- Job: close an opening in the underside of a cast floor beam, so that dirt and fingers stay away from a chain sprocket above it and oil drips stay inside.
- Datum: centre of the opening, x along the beam.
- Opening: 130 x 116 mm, corners of 15 mm.
- The beam's underside is flat, as cast, and has four M5 threads at x ±78, y ±35 mm, which run right through its 12 mm floor.
- The underside travels 24 mm above the floor; screw heads must clear it too.
- No load beyond its own weight. Oil inside, cleaning fluid outside; nobody sees it.
- Fitted before the beam is lowered onto its bearing; the drive is serviced from above.
- 150 a year.

This is a flat closure with no load, so sheet is enough. I cut it by laser from 1.5 mm galvanised DX51D. The zinc resists floor cleaning without a paint step, and an unseen part needs no colour.

The outline is 180 x 140 mm with 15 mm corners. It laps the opening by 25 mm at each end and 12 mm at each side. The ends need the larger lap because the threads sit 13 mm outside the opening; it leaves 12 mm from hole centre to edge. Four 5.5 mm holes take M5 screws.

Lid and a 2.75 mm button head together take 4.25 mm of the 24 mm, so nearly 20 mm remain above the floor. A flat blank needs no bends or tooling.

A dry lid does not keep the oil in: it lies on a cast face, and the four threads open into the chain's space, so drips seep out at the joint and past the screws. I therefore bed it, on degreased faces, in an unbroken 3 mm bead of oil-resistant silicone sealant round the opening, 5 mm from its edge, and put the same sealant on the screws' threads. The bead passes inside the screw holes, whose rims are 10 mm from the opening. The silicone is a neutral-curing one, because the acetic kind attacks zinc.

The model, in CadQuery:

```python
"""Sole lid. x counts from the beam's swivel axis, so the opening's centre lies at x = 951.4; z = 0 is the lid's underside."""

import cadquery as cq

CLEAR = {3: 3.4, 4: 4.5, 5: 5.5, 6: 6.6, 8: 9, 10: 11, 12: 13.5, 16: 17.5, 20: 22}  # ISO 273, medium
SWIVEL_DRIVE_X = 951.4  # follows from the chain's length
SOLE_LID, SOLE_LID_THICK, SOLE_LID_SCREWS = (180, 140), 1.5, (2 * 78, 2 * 35)  # shuts the core's window under the sprocket

# Bedded in a bead of sealant that runs between the opening and the screws; their threads are sealed too
lid = (
    cq.Workplane("XY", origin=(SWIVEL_DRIVE_X, 0, 0))
    .rect(*SOLE_LID)
    .extrude(SOLE_LID_THICK)
    .edges("|Z")
    .fillet(15)
    .faces(">Z")
    .workplane(origin=(SWIVEL_DRIVE_X, 0, SOLE_LID_THICK))
    .rarray(*SOLE_LID_SCREWS, 2, 2)
    .hole(CLEAR[5])
)

result = lid
```
